Please design the closure for the rod end of a small air cylinder that lifts a capping head.

Measure from the cylinder block's lower face, inward. The block has an M28 x 1.5 thread 10 mm deep, a 26.5 mm bore down to 13.5 mm, then a 25 mm bore. A 10 mm chromed rod runs through the middle, 50 mm each way at 100 mm/s. A rubber bumper ring, 10 x 15 x 6 mm, must rest on your inner face at 22 mm. An air port opens into the 25 mm bore at 25 mm.

A plate on the rod comes up to within 2 mm of the block's face, so nothing may stand out. Two separate rods do the guiding. Pressure is 6.3 bar, the air is dry, and we build 24 a year.

Air pushes the gland out with (491 - 79) mm² x 0.63 MPa = 260 N, which 9 mm of M28 thread carries easily. The real work is two seals and a flush face.

It is turned from brass bar, which cuts cleanly and is kind to the rod if they touch. The bore is 10.1 mm: the other rods guide, so this one only has to clear. A 10 x 2 O-ring in a 13.3 mm groove seals the rod with 17% squeeze. Outside, a 20 x 2.5 ring in a 20.8 mm groove seals the 25 mm bore with 16%.

A 26 mm shoulder stops on the block's step at 13.5 mm, which puts the outer face flush and the inner face at 22 mm, under the bumper and short of the port. With 2 mm of room there is no place for a hexagon, so two 3 mm holes take a pin spanner.

The part in CadQuery (millimetres):

```python
"""Gland."""

import cadquery as cq

GLAND_THREAD = (28, 1.5)
GLAND_BORE = 25
GLAND_SEAT = 13.5
GLAND_L = 22
GLAND_SEAL_Z = 17.5
ROD_SEAL_Z = 6
SLIDE_ROD_D = 10


def seal_groove(d, root, z, width):
    """The four corners of a groove, in the order of rising z."""
    return (d, z - width / 2), (root, z - width / 2), (root, z + width / 2), (d, z + width / 2)


d, bore, land = GLAND_BORE - 0.1, SLIDE_ROD_D + 0.1, 26

# The half section (diameter, z)
section = [
    (bore, 0), (GLAND_THREAD[0], 0), (GLAND_THREAD[0], 9), (land, 10), (land, GLAND_SEAT), (d, GLAND_SEAT),
    *seal_groove(d, GLAND_BORE - 4.2, GLAND_SEAL_Z, 3.3), (d, GLAND_L), (bore, GLAND_L),
    *reversed(seal_groove(bore, 13.3, ROD_SEAL_Z, 2.65)),
]

gland = (
    cq.Workplane("XZ")
    .polyline([(diameter / 2, z) for diameter, z in section])
    .close()
    .revolve(360, (0, 0, 0), (0, 1, 0))
    .faces("<Z or >Z")
    .edges()
    .chamfer(0.5)
)

# for a pin spanner
gland = (
    gland.faces("<Z")
    .workplane(origin=(0, 0, 0))
    .pushPoints([(-10, 0), (10, 0)])
    .hole(3, 3)
)

result = gland
```
